Design the cover for a small gearbox that drives the brush roller of a cleaning robot. It keeps hair and dust out, and it holds the outer ends of three steel pins, 2 mm thick, on which the gears turn.

The case's open rim is the datum plane, and the output axis is the origin. The other pins are 14.4 and 30.3 mm along x, and the motor is at 39.9. The case is 13 mm in radius round that whole line, with its inner wall at 11.7. Each pin stands 2.5 mm above the rim. The two at 14.4 and 30.3 are 10 mm long, give or take 0.25 mm, and stand on the bottom of their seats in the case, with 0.04 mm of play. The one on the output axis is 6 mm long and has no seat there: the cover alone holds it, and its inner end lies in the output gear with 0.3 mm of room beneath it. Two 2.2 mm screws at x 30.3, y ±10 hold the cover. Two longer ones at (10, 15.2) and (-3.5, 15) pass through to the brush housing.

The first two gears' hubs come within 0.1 to 0.2 mm of the rim and carry small gate stubs 2.6 mm from their axes. In a jam the middle pin is pushed sideways with about 32 N, and the output pin with about 16 N, 1.8 mm below the rim. 60,000 a year.

No gear turns in the lid itself, since the pins stand still, so it needs stiffness and accuracy rather than a bearing plastic. ABS moulds flat and is cheap.

The plate is 1.5 mm thick and follows the case. That is too thin to hold pins that stand 2.5 mm proud, so a 5 mm boss rises over each, by another 1.5 mm on the output axis and 1.8 mm at the other two. The seats hold 2.5 mm of each pin and are closed at the top, which keeps hair out. Even if the lid took all 32 N, the middle seat would see 32 / (2 x 2.5) = 6.4 MPa. The output pin loads its seat harder, because it stands in the lid alone and is levered: its 16 N act 1.8 + 1.25 = 3.05 mm from the seat's middle, which makes 16 / (2 x 2.5) + 6 x 16 x 3.05 / (2 x 2.5²) = 27 MPa at the mouth. ABS yields at about 40 MPa, so the seat holds through a jam, but only by a factor of 1.5, and only while the pin is fully home.

A seat 2.04 mm wide at its mouth, like the other two, would hardly grip this pin, which could slip 0.3 mm into the gear. A pin that is also 0.25 mm short would have 1.95 mm left in the seat, and its load would act 1.95 + 0.98 = 2.93 mm from the middle of that. This makes 16 / (2 x 1.95) + 6 x 16 x 2.93 / (2 x 1.95²) = 41 MPa, and the seat would yield. So the output seat is 2.02 mm wide at its mouth and leans in by half a degree, to 1.98 mm at its bottom; this taper grips the pin over more than half its depth. The pin is pushed to the bottom of it before the lid goes on.

Seats 2.5 mm deep would end just where the pins do. A 10 mm pin that is 0.25 mm too long would hold the lid that far off the rim and let hair in. So the seats at 14.4 and 30.3 are 2.9 mm deep and their bosses 1.8 mm high, which is no higher than the screws' heads. They stay closed, since these pins are loose in the case and could work their way out through an open hole. The output seat is only 2.5 mm deep, since the room in the gear takes up a pin that is 0.25 mm too long.

Two curved tongues, 1.2 mm deep, fit inside the case wall with 0.1 mm of play. The pins stand 2.5 mm proud, so they enter their seats before the tongues reach the case, but they are loose in the case and can lean. They only lead the lid on; the tongues and then the screws place it.

The hubs run so close that a gate stub would rub. Round the first two pins I sink a ring 0.5 mm deep and 7.4 mm across, but leave a 3.8 mm island in it for the hub to run against.

The part in CadQuery (millimetres):

```python
"""Gear lid. The case's rim lies at z = 8 (CASE_DEEP), and z points out of the case."""

import math
import cadquery as cq

DRAFT = 0.5
GATE_ROOM = 0.5  # a face is relieved by so much where the vestige of a gate runs past it
SMALL_CLEAR = 2.5
SMALL_BOSS = 4.8
ROLLER_MODULE = 0.6
ROLLER_PINION, ROLLER_IDLER, ROLLER_WHEEL, ROLLER_SMALL, ROLLER_OUTPUT = 12, 20, 33, 12, 36
PIN_SEAT = 2.04
PIN_GRIP = 2.02  # mouth of the output pin's seat, which tapers to grip it
THRUST_D = 3.8
GATE_R = 2.6
CASE_R = 13
CASE_DEEP = 8
CASE_STEPS = [ROLLER_MODULE * (a + b) / 2 for a, b in ((ROLLER_OUTPUT, ROLLER_SMALL), (ROLLER_WHEEL, ROLLER_IDLER), (ROLLER_IDLER, ROLLER_PINION))]
CASE_GEARS = [sum(CASE_STEPS[:k]) for k in range(4)]  # output, cluster, idler and motor along the case
CASE_EARS, CASE_SCREWS = [(10, 15.2), (-3.5, 15)], [(CASE_GEARS[2], -10), (CASE_GEARS[2], 10)]


def polar(r, degrees):
    return r * math.cos(math.radians(degrees)), r * math.sin(math.radians(degrees))


def plane(z, x=0):
    return cq.Workplane("XY", origin=(x, 0, z))


def discs(d, z0, z1, places):
    return plane(z0).pushPoints(places).circle(d / 2).extrude(z1 - z0)


def sector(x, r0, r1, a0, a1):
    """Outline of a piece of a ring about (x, 0), on the case's rim."""
    middle = (a0 + a1) / 2
    return (
        plane(CASE_DEEP, x)
        .moveTo(*polar(r0, a0))
        .threePointArc(polar(r0, middle), polar(r0, a1))
        .lineTo(*polar(r1, a1))
        .threePointArc(polar(r1, middle), polar(r1, a0))
        .close()
    )


top, pins = CASE_DEEP + 1.5, [(x, 0) for x in CASE_GEARS[:3]]

lid = (
    plane(CASE_DEEP, CASE_GEARS[3] / 2)
    .slot2D(CASE_GEARS[3] + 2 * CASE_R, 2 * CASE_R)
    .extrude(top - CASE_DEEP)
    .union(discs(SMALL_BOSS + 1, CASE_DEEP, top, CASE_EARS))
    .cut(discs(SMALL_CLEAR, CASE_DEEP, top, CASE_EARS + CASE_SCREWS))
    .union(sector(0, CASE_R - 2.6, CASE_R - 1.4, 170, 250).extrude(-1.2))
    .union(sector(CASE_GEARS[3], CASE_R - 2.6, CASE_R - 1.4, -50, 50).extrude(-1.2))
    .union(discs(5, top, top + 1.5, pins[:1]))
    .union(discs(5, top, top + 1.8, pins[1:]))
)

lid = lid.cut(plane(CASE_DEEP).circle(PIN_GRIP / 2).extrude(top + 1 - CASE_DEEP, taper=DRAFT))
lid = lid.cut(discs(PIN_SEAT, CASE_DEEP, top + 1.4, pins[1:]))  # with end room for a pin that is 0.25 too long
lid = lid.cut(
    discs(2 * GATE_R + 2.2, CASE_DEEP, CASE_DEEP + GATE_ROOM, pins[:2])
    .cut(discs(THRUST_D, CASE_DEEP, CASE_DEEP + GATE_ROOM, pins[:2]))
)

result = lid
```
